- This part takes the push of a track's tension rod and passes it to the frame.
- Datum: the top face of a beam 20 mm wide, to which the part is fixed.
- The M12 rod runs along the beam, above its centre line, with its axis 22 mm over the datum. It must slide through freely as the tension is set.
- A standard M12 nut, 18 mm across flats, bears on the front face. Two more lock against the rear face.
- Push on the front face: 1.9 kN.
- The track leaves 60 mm of height above the beam.
- Rain and mud. Yearly need: 100.

The rod's height makes this a short cantilever: 1.9 kN × 22 mm = 42 N m at the weld. A block 20 mm wide and 15 mm thick has a modulus of 750 mm³, so the stress at its foot is 56 MPa. S235 flat bar is enough and welds readily to the beam.

The 20 mm width equals the beam's, so the sides line up in the jig and the whole 18 mm nut face is backed. A 13 mm hole lets the M12 rod slide with 0.5 mm all round. The nut then bears on a ring of about 122 mm², at 16 MPa.

The block is 36 mm tall, which leaves 7.5 mm of metal over the hole and stays well inside the 60 mm of room. The work is one saw cut and one drilled hole.

The model, in CadQuery:

```python
"""Tension lug."""

import cadquery as cq

AXIS_Z = 117  # the beam's centre line; this and the other Z heights count from the ground
TUBE_H = 40
TUBE_W = 20
BEAM_TOP = AXIS_Z + TUBE_H / 2
LUG_T, LUG_TOP_Z, ROD_Z = 15, 173, 159
ROD_HOLE = 13

lug = (
    cq.Workplane("XY")
    .box(TUBE_W, LUG_T, LUG_TOP_Z - BEAM_TOP, centered=(True, True, False))
    .faces("<Y")
    .workplane(origin=(0, 0, ROD_Z - BEAM_TOP))
    .hole(ROD_HOLE)
)

result = lug
```
